- A light sensor frame on a robot has upright posts that could lean sideways. This piece braces a middle post against a corner post.
- Both posts are 30 mm slotted profile with flush front faces. Their slots take M6 nuts.
- Datum: the upper fixing point, on the middle post's centre line. The lower one lies 173 mm to the side and 113 mm lower, on the corner post's centre line.
- Load: a person pushes the frame sideways with 100 N at the height of the upper point, from either side. Assume that this piece takes all of it.
- Used outdoors, within reach of hands.
- 20 a year.

The two points lie √(173² + 113²) = 206.6 mm apart. Along that line the 100 N push becomes 100 x 206.6 / 173 = 119 N, in tension or compression.

Compression decides, because a thin strap buckles. A flat strip 15 mm wide and 4 mm thick in 5052 has a second moment of 80 mm⁴. With pinned ends it buckles at about 1.3 kN, ten times the load. At 2 mm it would buckle at 160 N, too close for a part that people knock against.

It is laser-cut with fully round ends, so no corner sticks out past the posts. The 6.6 mm holes take M6 screws into the slots, with 10.5 mm from each hole's centre to the end. Tumbling takes off the sharp edges before powder coating.

The model, in build123d:

```python
"""Diagonal stay, drawn flat along x.

The origin is midway between the holes, on the face that lies against the posts; the upper fixing point is the hole toward -x.
"""

import math
from build123d import *

Z = Vector(0, 0, 1)
ON_FLOOR = (Align.CENTER, Align.CENTER, Align.MIN)
PITCH = {3: 0.5, 4: 0.7, 5: 0.8, 6: 1, 8: 1.25, 10: 1.5, 12: 1.75}
CLEARANCE = {3: 3.4, 4: 4.5, 5: 5.5, 6: 6.6, 8: 9, 10: 10.5, 12: 12.5}


def tan(degrees):
    return math.tan(math.radians(degrees))


def core_of(m):
    """The tap drill of a coarse thread."""
    return round(m - PITCH[m] + 0.01, 1)


def drill_of(bore):
    return core_of(bore.d) if bore.thread else bore.d - (0.5 if bore.d > 13 else 0.2) * bool(bore.reamed)


def is_blind(bore):
    return 0 < (bore.thread or bore.reamed) < bore.depth


RAIL_X = 195
MIDDLE_POST_X = 22
PLATE_T = 4
STAY_W = 15
STAY_Z = (975, 862)
STAY_RUN = RAIL_X - MIDDLE_POST_X
STAY_L = math.hypot(STAY_RUN, STAY_Z[0] - STAY_Z[1])


def drill(bores):
    """Cuts holes into the part that is being built."""
    for bore in bores:
        with Locations(Plane(bore.at, z_dir=bore.along)):
            Cylinder(bore.d / 2, bore.thread or bore.reamed or bore.depth, align=ON_FLOOR, mode=Mode.SUBTRACT)
            if is_blind(bore):
                core = drill_of(bore) / 2
                Cylinder(core, bore.depth, align=ON_FLOOR, mode=Mode.SUBTRACT)
                with Locations((0, 0, bore.depth)):
                    Cone(core, 0, core * tan(20), align=ON_FLOOR, mode=Mode.SUBTRACT)


def holes(points, d):
    """Round holes in the sketch that is being drawn."""
    with Locations(*points):
        Circle(d / 2, mode=Mode.SUBTRACT)


def flat_piece(outline, thickness, bores=()):
    with BuildPart() as piece:
        extrude(outline, amount=thickness, dir=Z)
        drill(bores)
    return piece.part


length = STAY_L

with BuildSketch() as outline:
    SlotCenterToCenter(length + 6, STAY_W)
    holes([(-length / 2, 0), (length / 2, 0)], CLEARANCE[6])

result = flat_piece(outline.sketch, PLATE_T)
```
